You have the right half of the car plug's pistol grip. The left half closes on it for good at the middle plane, after wiring. x runs back from the plug's face, z up from the nose axis.

In front it holds the nose by a flange of 27.8 mm radius at x 39.2, with a seal at x 43.5. The 16 mm cable leaves through (176, −71), falling 42°. Along it from there: clamp at −32, screws 13.5 mm either side; cable seal at −21, needing a 20.4 mm hole; tail cap's 34 mm spigot, slotted 14.3 × 2.2 at −9.

On top: 10 mm wide lever on a 3 mm pin, 16 mm long, at (66, 27.5), 5.5 mm spring at x 91, snap-on cover held at x 47 and 84, sealed switch at x 82.

Loads are 200 N on latch or cable and a 5 kN wheel. IP54, −25 to +50 °C, 20,000 a year. No slanted mould cores.

A half shell opens towards the middle plane, so every rib and seat draws straight out without a slanted core. The 7.7 mm seat of the switch's O-ring is round only up to the middle plane. In the step beyond it a round seat would close in by 0.13 mm a side and catch on the core, so its sides run straight out there, 7.7 mm apart; the ring's squeeze falls there from 0.4 to 0.27 mm, which still seals. I mould the shell in flame-retardant polycarbonate, which welds well and stays tough at −25 °C. The wall is 3 mm.

The edge carries a step 1 mm high with a 0.3 mm melting ridge. It follows the skin and crosses every ring rib, the bulkhead and the nose seats, so one ultrasonic weld closes the seam and ties the ribs of both halves. Five ring ribs, 1.6 mm thick with a 21 mm way for the cores, stiffen the grip against the wheel. I have no sum that shows they bear its 5 kN, so the first welded plugs must be driven over before the series starts.

The cable's pull enters a cradle with three teeth and two screw bosses; webs carry it into the bulkhead. The latch's pull enters a 3.2 mm cheek through the pivot hole. The pin reaches 2.7 mm into it: 100 N on 3 × 2.7 mm is about 12 MPa. Windows in the cheek take the cover's barbs. Flutes 0.6 mm deep give grip.

CAD program (build123d, mm):

```python
"""GBT right shell."""

import math
from functools import cache
from itertools import pairwise
from build123d import *

DRAFT, RIB_DRAFT = 1, 0.6
LEAN, RIB_LEAN = (math.tan(math.radians(angle)) for angle in (DRAFT, RIB_DRAFT))
PLAY, FIT = 0.1, 0.05
UP = (Align.CENTER, Align.CENTER, Align.MIN)
NOSE_R, NOSE_FLAT, NOSE_CORNER = 25.8, 18.6, 6
NOSE_L = 33.5
NOSE_END = 57
FLANGE_X, FLANGE_T, FLANGE_OUT = 38, 2.4, 2
SKIRT_TAPER, SKIRT_RIBS = 0.2, (46.2, 55.5)
SEAL_X = 43.5
SEAL_SEAT = -1.2
PILOT_D = 2.5
BOSS_D = 6
WALL, RIB_T = 3, 1.6
HEAD_OUT, HEAD_NARROWS, HEAD_BEVEL = 3.5, 0.14, 0.4
TOP, BOTTOM = NOSE_FLAT + HEAD_OUT, -NOSE_R - HEAD_OUT
GRIP_ANGLE = 42
TAIL_BACK, TAIL_BELLY, TAIL_HALF = (203, -62), (148, -80), 23
TAIL = Location((176, 0, -71), (0, 90 + GRIP_ANGLE, 0))  # z along the cable, x towards the belly
FLUTE_W, LINE_W, FLUTE_DEPTH, FLUTES = 2, 1, 0.6, 13
LIP_T, STEP_H = 1, 1  # each handle is two halves, welded in a step joint on the middle plane
DIRECTOR_AT, DIRECTOR_W, DIRECTOR_H = 2.1, 0.8, 0.3  # the ridge that melts in the weld
RING_RIBS, CORE_WAY = [(91, -6.5, 0), (110, -7.5, 32), (125, -20, GRIP_ANGLE), (136, -31, GRIP_ANGLE), (145, -43, GRIP_ANGLE)], 21  # x, z, lean


def back(x, angle):
    return x, TAIL_BACK[1] + (TAIL_BACK[0] - x) * math.tan(math.radians(angle))


TAIL_ROW = (TAIL_HALF, 2.4, [TAIL_BACK, TAIL_BELLY])
HANDLES = {
    "Type 2": {
        "crease": [(95, TOP), (91, 17), (80, 13), (71, 0), (66, -12), (64, BOTTOM)],
        "rows": [(20.5, 2.9, [(102, 21.5), (99, 12), (90, 5), (83, -2), (79, -12), (77, -23)]),
                 (20, 2.6, [back(107, 40), (102, 6), (90, -10), (86, -22)]),
                 *[(half, 2.4, [back(x, 40), belly]) for half, x, belly in [
                     (20, 112, (94, -22.5)), (20, 118, (100, -25.5)), (20, 126, (107, -31)), (20.5, 136, (115, -38)),
                     (21, 146, (123, -46)), (22, 157, (130, -56)), (22.5, 170, (136, -66)), (23, 186, (142, -74))]],
                 TAIL_ROW],
        "flute_tips": [(91, -12), (118, -21), (151, -52)], "flute_feet": [(87, -26), (103, -35), (133, -68)],
        "panel": [[(105, 2), (158, -41), (153, -57), (137, -74)], [(110, -6), (93, -6), (96, -3), (103, -0.5), (110, -6)], [(92, -9), (114, -9)]]},
    "GBT": {
        "crease": [(101, TOP), (95, 17), (79, 13), (69, 3), (62, -10), (61, BOTTOM)],
        "rows": [(20.5, 3.6, [(108.5, TOP), (104, 16), (88, 10), (79, 0), (74, -10), (73, -24.5)]),
                 (20, 2.8, [back(114, 42), (103, 6), (90, -10), (85, -23.5)]),
                 *[(half, 2.4, [back(x, 42), belly]) for half, x, belly in [
                     (20, 119, (96, -23.5)), (20, 124, (104, -25)), (20, 130, (112, -30.5)), (20, 139, (121, -38.5)),
                     (20.5, 150, (129, -47.5)), (21.5, 162, (133.5, -57)), (22.5, 175, (137.5, -66)), (23, 189, (142, -74))]],
                 TAIL_ROW],
        "flute_tips": [(79, -13), (115, -16), (147, -47)], "flute_feet": [(78, -28), (104, -32), (130, -62)],
        "panel": [[(85, -9), (92, -1), (109, 3), (155, -39), (147, -62), (135, -68)], [(93, -6), (114, -6)]]},
}
CABLE_D = 16
SPIGOT_D, SPIGOT_END, SPIGOT_SEAT_W, LUG_AT, LUG_W, LUG_T, LUG_Y = 34, -14, 23, -9, 14, 2, 13.3
BOOT_FLANGE = 3
GROMMET_NECK = 21
GROMMET_L = 8
SQUEEZE = 0.3
BULKHEAD_AT = SPIGOT_END - BOOT_FLANGE - GROMMET_L / 2
CLAMP_AT = -32
CLAMP_W = 10
CLAMP_SCREW = 13.5
CRADLE_Y = 2
TOOTH_BORE = CABLE_D - 1.6
TOOTH_PITCH = 4
PIVOT_X = 66
PIVOT_Z = 27.5
PIVOT_D = 3
LEVER_TOP = 33.5
ARM_T = 3  # the lever's arm over the spring
BASE_X, BASE_END, BASE_Z, CHEEK_IN, CHEEK_OUT = 42, 98, TOP + 0.3, 5.3, 8.5
BARBS, BARB_L, BARB_H, BARB = (47, 84), 6, 2.2, 0.8
NOTCH_AT, NOTCH = (87, 17.5), (3.5, 2.4)
SPRING_X = 91
SPRING_D = 5.5
SPRING_SEAT = BASE_Z - 0.6
SPRING_L = LEVER_TOP - ARM_T - SPRING_SEAT
SWITCH_X, SWITCH_TOP, SWITCH = 82, TOP - WALL - 0.2, (13, 5.4, 6.5)
SWITCH_AT, SWITCH_SEAT, SWITCH_CORD = Pos(SWITCH_X, 0, SWITCH_TOP), 2.4, 2  # its O-ring lies level with the weld
NECK_D = 4.5
CHAMBER_X, SHELF_Z, WIRE_SLIT = 73, 5.2, 4  # walls that keep the mains cores off the switch


def across(x):
    return Plane.YZ.offset(x)


def side(y=0):
    """The side view (x, z) at y; it extrudes towards -y."""
    return Plane.XZ.offset(-y)


def dee(out):
    """The nose's outline, round with a flat, grown by out."""
    r, flat = NOSE_R + out, NOSE_FLAT + out
    half = math.sqrt(r * r - flat * flat)
    with BuildSketch(mode=Mode.PRIVATE) as outline:
        with BuildLine():
            ThreePointArc((-half, flat), (0, -r), (half, flat))
            Line((half, flat), (-half, flat))
        make_face()
        fillet(outline.vertices(), max(NOSE_CORNER + out, 1))
    return outline.face()


def crowned(out):
    """The outline inside the handle: its flat falls to both sides, as the shells' does."""
    with BuildSketch(mode=Mode.PRIVATE) as outline:
        Circle(NOSE_R + out)
        Polygon((0, NOSE_FLAT + out), (-40, NOSE_FLAT + out - 40 * LEAN), (-40, -40), (40, -40), (40, NOSE_FLAT + out - 40 * LEAN), align=None, mode=Mode.INTERSECT)
        fillet([v for v in outline.vertices() if v.Y > 1 and abs(v.X) > 1], NOSE_CORNER + out)
    return outline.face()


def dee_between(start, out0, end, out1, plane=across, outline=dee):
    return Solid.make_loft([plane(start) * outline(out0).outer_wire(), plane(end) * outline(out1).outer_wire()])


def pegs(spots, d, start, end, draft=RIB_DRAFT):
    """Cones along x at the spots (y, z), d across at start and narrowing towards end."""
    length = abs(end - start)
    return [Solid.make_cone(d / 2, d / 2 - length * math.tan(math.radians(draft)), length,
                            Plane((start, *spot), z_dir=(end - start, 0, 0))) for spot in spots]


def blade(place, width, thick, start=0, reach=30):
    """A rib that ends at y = start and thickens towards the right half's wall; with a negative reach, a slot that widens towards the parting."""
    grow = 2 * abs(reach) * RIB_LEAN
    return place * Solid.make_loft([Wire.make_rect(width, thick, side(start)), Wire.make_rect(width + grow, thick + grow, side(start + reach))])


def rod(place, d, length):
    return place * Solid.make_cylinder(d / 2, length, Plane.XY.offset(-length / 2))


def flange(play=0):
    """It thins towards both sides, so that it fills the drafted groove of each shell."""
    wedge = blade(Location((FLANGE_X + FLANGE_T / 2, 0, 0), (0, 90, 0)), 70, FLANGE_T + 2 * play, 30, -30)
    return dee_between(NOSE_L, FLANGE_OUT + play, SEAL_X, FLANGE_OUT + play, outline=crowned) & (wedge + wedge.mirror(Plane.XZ))


def skirt(play=0):
    """It carries the seal, and sits in two ribs of the shells."""
    return dee_between(FLANGE_X + 1, SEAL_SEAT + FIT + play, NOSE_END, SEAL_SEAT + FIT - SKIRT_TAPER + play, outline=crowned)


STEPS = 25


def on_line(line, outline):
    """Points of a half outline (y, z), leaning in for draft and set at the x that the side view's line has at their height."""
    high, low, points = line[0][1], line[-1][1], []
    for y, z in outline:
        z -= y * LEAN * (2 * z - high - low) / (high - low)
        (x0, z0), (x1, z1) = next((pair for pair in pairwise(line) if z >= pair[1][1]), line[-2:])
        points.append(Vector(x0 + (x1 - x0) * (z - z0) / (z1 - z0), y, z))
    return points


def grip_row(half, fullness, line):
    high, low, fine = line[0][1], line[-1][1], []
    for degrees in range(0, 181, 2):
        s, c, n = math.sin(math.radians(degrees)), math.cos(math.radians(degrees)), fullness if degrees < 90 else 2.4
        r = (abs(s) ** n + abs(c) ** n) ** (-1 / n)
        fine.append((half * r * s, (high + low + (high - low) * r * c) / 2))
    curve = Edge.make_spline(fine)
    return on_line(line, [tuple(curve @ (i / STEPS))[:2] for i in range(STEPS + 1)])


def head_rows(crease):
    """Four rows from the mouth to the crease; the head narrows where it reaches back towards the knee."""
    curve = Wire([e for e in dee(HEAD_OUT).split(Plane.YZ).edges() if e.center().X > 1])
    outline = [tuple(curve @ (i / STEPS))[:2] for i in range(STEPS + 1)]
    last = on_line(crease, outline if outline[0][1] > 0 else outline[::-1])
    return [[Vector(NOSE_L + (p.X - NOSE_L) * f, p.Y * (1 - f ** 3 * HEAD_NARROWS * (p.X - last[-1].X) / (last[0].X - last[-1].X)), p.Z)
             for p in last] for f in (0, 1 / 3, 2 / 3, 1)]


@cache
def net(kind):
    """Rows of points on the right half of a handle."""
    return head_rows(HANDLES[kind]["crease"]) + [grip_row(*row) for row in HANDLES[kind]["rows"]]


def rim(points):
    points = [Vector(p.X, p.Y if 0 < i < STEPS else 0, p.Z) for i, p in enumerate(points)]
    return Edge.make_spline(points, parameters=list(range(STEPS + 1)))


@cache
def body(kind, depth=0):
    """The right half of a handle as a solid, depth under its skin; an inner one runs out at both ends."""
    rows, moved = net(kind), []
    seam = (side().from_local_coords(TAIL_BACK) - side().from_local_coords(TAIL_BELLY)).cross(Vector(0, -1, 0)).normalized()
    cable = Plane(TAIL).z_dir
    for k, row in enumerate(rows):
        moved.append([])
        for i, p in enumerate(row):
            along = sum(((b[i] - a[i]).normalized() for a, b in pairwise(rows[max(k - 1, 0):k + 2])), Vector())
            around = row[i + 1] - row[i - 1] if 0 < i < STEPS else Vector(0, -1 if i else 1, 0)
            p = p - along.cross(around).normalized() * depth
            if k == 0:
                p = Vector(NOSE_L - bool(depth) + (p.Y + BOTTOM) * RIB_LEAN, p.Y, p.Z)
            if k == len(rows) - 1:
                p += cable * ((bool(depth) - p.Y * RIB_LEAN - (p - rows[-1][0]).dot(seam)) / cable.dot(seam))
            moved[-1].append(p)
    rims = [Wire(rim(row)) for row in moved]
    skin = [Shell.make_loft(run).face() for run in (rims[:4], rims[3:5], rims[4:])]
    ends = [Edge.make_line(r @ 0, r @ 1) for r in (rims[0], rims[-1])]
    flat = Face(Wire([e for f in skin for e in f.edges() if abs((e @ 0.5).Y) < 0.01] + ends))
    faces = [*skin, flat, *(Face(Wire([r.edge(), e])) for r, e in zip((rims[0], rims[-1]), ends))]
    # A solid that comes out inside out is sewn again from the next face
    solids = (Solid(Shell(faces[i:] + faces[:i])) for i in range(len(faces)))
    return next(solid for solid in solids if solid.volume > 0)


def notch():
    return Solid.make_box(NOTCH[0], 15, NOTCH[1], Plane((NOTCH_AT[0] - NOTCH[0] / 2, 15, NOTCH_AT[1] - NOTCH[1] / 2)))


def flutes(kind):
    """The grip's flutes and the line round them."""
    tips, feet = (Edge.make_spline(HANDLES[kind][key]) for key in ("flute_tips", "flute_feet"))
    strokes = [(tips @ (i / (FLUTES - 1)), feet @ (i / (FLUTES - 1)), FLUTE_W) for i in range(FLUTES)]
    strokes += [(Vector(a), Vector(b), LINE_W) for line in HANDLES[kind]["panel"] for a, b in pairwise(line)]
    with BuildPart(mode=Mode.PRIVATE) as cutter:
        for a, b, width in strokes:
            with BuildSketch(side(TAIL_HALF + 1)):
                SlotCenterPoint((a + b) / 2, b, width)
            extrude(amount=TAIL_HALF + 2, taper=RIB_DRAFT)
        add(body(kind, FLUTE_DEPTH), mode=Mode.SUBTRACT)
    return cutter.part


def latch_base():
    """The right cheek and floor that carry the lever, with windows for the cover's barbs."""
    low, high = PIVOT_Z - 0.3, PIVOT_Z + 4.5
    with BuildPart(mode=Mode.PRIVATE) as base:
        with BuildSketch(side()):
            Polygon((BASE_X, TOP - 0.7), (BASE_END, TOP - 0.7), (BASE_END, TOP + 2), (BASE_END - 5, low), (PIVOT_X + 11, low),
                    (PIVOT_X + 5, high), (PIVOT_X - 6, high), (PIVOT_X - 12, low), (BASE_X, low), align=None)
        extrude(amount=-CHEEK_OUT, taper=DRAFT)
        add(blade(Pos(PIVOT_X, 0, BASE_Z + 10), 80, 20, CHEEK_IN, -10), mode=Mode.SUBTRACT)
        with BuildSketch(side(CHEEK_OUT)):
            with Locations(*[(x, TOP - 0.1) for x in BARBS]):
                Rectangle(BARB_L + 2 * PLAY, BARB_H + 2 * PLAY, align=(Align.CENTER, Align.MIN))
        extrude(amount=BARB + 0.3, mode=Mode.SUBTRACT)
        add(rod(Location((PIVOT_X, 0, PIVOT_Z), (90, 0, 0)), PIVOT_D + PLAY, 30), mode=Mode.SUBTRACT)
    return base.part


def station(x, z=0, lean=0):
    """A plane across the handle, z along the cores."""
    return Location((x, 0, z), (0, 90 + lean, 0))


BULKHEAD = TAIL * Pos(0, 0, BULKHEAD_AT)


def ribs():
    """Seats of the nose's skirt, ring ribs against crushing, the bulkhead with the clamp's stops, and the tail cap's seat and lug."""
    lug, stop_l = TAIL * Pos(0, 0, LUG_AT), BULKHEAD_AT - CLAMP_AT - CLAMP_W / 2
    return [*[blade(station(x), 70, RIB_T) - skirt(FIT) for x in SKIRT_RIBS],
            *[blade(station(*rib), 60, RIB_T) - rod(station(*rib), CORE_WAY, 5) for rib in RING_RIBS],
            blade(BULKHEAD, 70, RIB_T) - rod(BULKHEAD, GROMMET_NECK - 2 * SQUEEZE, 5),
            *[blade(BULKHEAD * Pos(x, 0, -stop_l / 2), RIB_T, stop_l) for x in (-CLAMP_SCREW, CLAMP_SCREW)],
            blade(lug, SPIGOT_SEAT_W, LUG_T, LUG_Y) - (rod(lug, SPIGOT_D + 4 * PLAY, 5) - blade(lug, LUG_W, 10, LUG_Y - 1))]


def switch_chamber():
    """Two forks for the switch's case, and a shelf and a front wall with a slit for its two leads."""
    case = Solid.make_box(20, SWITCH[1] + PLAY, 20, Plane((SWITCH_X - 10, -(SWITCH[1] + PLAY) / 2, SWITCH_TOP - SWITCH[2])))
    front, rear = CHAMBER_X - RIB_T / 2, RING_RIBS[0][0]
    return [*[blade(Pos(SWITCH_X + x, 0, SWITCH_TOP), RIB_T, 2 * SWITCH[2] + 3) - case for x in (-3.4, 3.4)],
            blade(Pos((front + rear) / 2, 0, SHELF_Z), rear - front, RIB_T),
            blade(Pos(CHAMBER_X, 0, TOP), RIB_T, 2 * (TOP - SHELF_Z - WIRE_SLIT) - RIB_T)]


@cache
def half_shell(kind):
    """What both halves have, as the right one."""
    with BuildPart(mode=Mode.PRIVATE) as room:
        add(body(kind, WALL))
        add(ribs() + (switch_chamber() if kind == "GBT" else []), mode=Mode.SUBTRACT)
    with BuildPart(mode=Mode.PRIVATE) as shell:
        add(body(kind))
        edge = HEAD_OUT - HEAD_BEVEL
        add(rod(station(NOSE_L), 70, 2) - dee_between(NOSE_L - 1, edge - 1, NOSE_L + 1, edge + 1, outline=crowned), mode=Mode.SUBTRACT)
        add(flutes(kind), mode=Mode.SUBTRACT)
        add(room.part, mode=Mode.SUBTRACT)
        add(flange(FIT), mode=Mode.SUBTRACT)
        if kind == "GBT":
            add(latch_base())
            add(notch() - body(kind, WALL / 2), mode=Mode.SUBTRACT)
            # The weld's step is drawn straight out from this half's middle plane, and the O-ring's seat with it
            add(switch_hole(), mode=Mode.SUBTRACT)
            with Locations((SPRING_X, 0, SPRING_SEAT)):
                Cylinder(SPRING_D / 2 + 2 * PLAY, SPRING_L, align=UP, mode=Mode.SUBTRACT)
    return shell.part


def middle(kind, depth):
    """The handle's section on its middle plane, depth under the skin."""
    return body(kind, depth).faces().filter_by(Axis.Y)[0]


def weld_land(kind):
    """All of the right half's wall and ribs that lies inside the left half's lip. As moulded, its energy director stands proud:
    it runs from mouth to tail, along every ring rib, and across to the nose seal and the cable seal."""
    root, crest = ((middle(kind, DIRECTOR_AT - half) - middle(kind, DIRECTOR_AT + half)).faces().sort_by(Axis.Z)
                   for half in (DIRECTOR_W / 2, DIRECTOR_W / 2 - DIRECTOR_H))
    crossings = [*map(station, (SEAL_X, *SKIRT_RIBS)), *[station(*rib) for rib in RING_RIBS], BULKHEAD]
    parting = Sketch(half_shell(kind).faces().filter_by(Axis.Y).group_by(Axis.Y)[0])
    with BuildPart(mode=Mode.PRIVATE) as land:
        extrude(middle(kind, LIP_T), amount=STEP_H, dir=(0, -1, 0))
        add([Pos(0, -STEP_H) * Solid.make_loft([a.outer_wire(), Pos(0, -DIRECTOR_H) * b.outer_wire()], True) for a, b in zip(root, crest)])
        with BuildSketch(*[Plane(place * Rot(0, 90, 0)) for place in crossings]), Locations((0, -STEP_H - DIRECTOR_H / 2)):
            Trapezoid(DIRECTOR_W, DIRECTOR_H, 45, rotation=180)
        extrude(amount=30, both=True)
        extrude((parting & middle(kind, LIP_T + PLAY)).faces(), amount=2 * STEP_H, dir=(0, -1, 0), mode=Mode.INTERSECT)
    return land.part


def switch_hole():
    """For the switch's neck, with the O-ring's seat."""
    return rod(SWITCH_AT, NECK_D + 2 * PLAY, 10) + rod(SWITCH_AT, NECK_D + 1.6 * SWITCH_CORD, 2 * SWITCH_SEAT)


kind = "GBT"

clamp, land = TAIL * Pos(0, 0, CLAMP_AT), weld_land(kind)
bosses = [clamp * Location((x, CRADLE_Y, 0), (0, 0, 90)) for x in (-CLAMP_SCREW, CLAMP_SCREW)]
with BuildPart(mode=Mode.PRIVATE) as cradle:
    add(blade(clamp, 2 * CLAMP_SCREW, RIB_T, CRADLE_Y))
    add([blade(clamp * Pos(0, 0, z), CABLE_D + 3, RIB_T, CRADLE_Y) for z in (-TOOTH_PITCH, TOOTH_PITCH)])
    add([boss * pegs([(0, 0)], BOSS_D, 0, 25, -RIB_DRAFT)[0] for boss in bosses])
    # A spine ties the teeth together, and webs lead the cable's pull from the bosses into the bulkhead
    add(blade(clamp, RIB_T, 2 * TOOTH_PITCH, CABLE_D / 2 + 0.5))
    add([blade(clamp * Pos(x, 0, CLAMP_W / 2), RIB_T - PLAY, CLAMP_W, CRADLE_Y) for x in (-CLAMP_SCREW, CLAMP_SCREW)])
    add([boss * pegs([(0, 0)], PILOT_D, 0, 20)[0] & body(kind, WALL - 0.5) for boss in bosses], mode=Mode.SUBTRACT)
    add(rod(clamp, TOOTH_BORE, 2 * CLAMP_W), mode=Mode.SUBTRACT)
    add(body(kind, WALL / 2), mode=Mode.INTERSECT)
with BuildPart() as shell:
    add(half_shell(kind))
    add(cradle.part)
    add(land)

result = shell.part
```
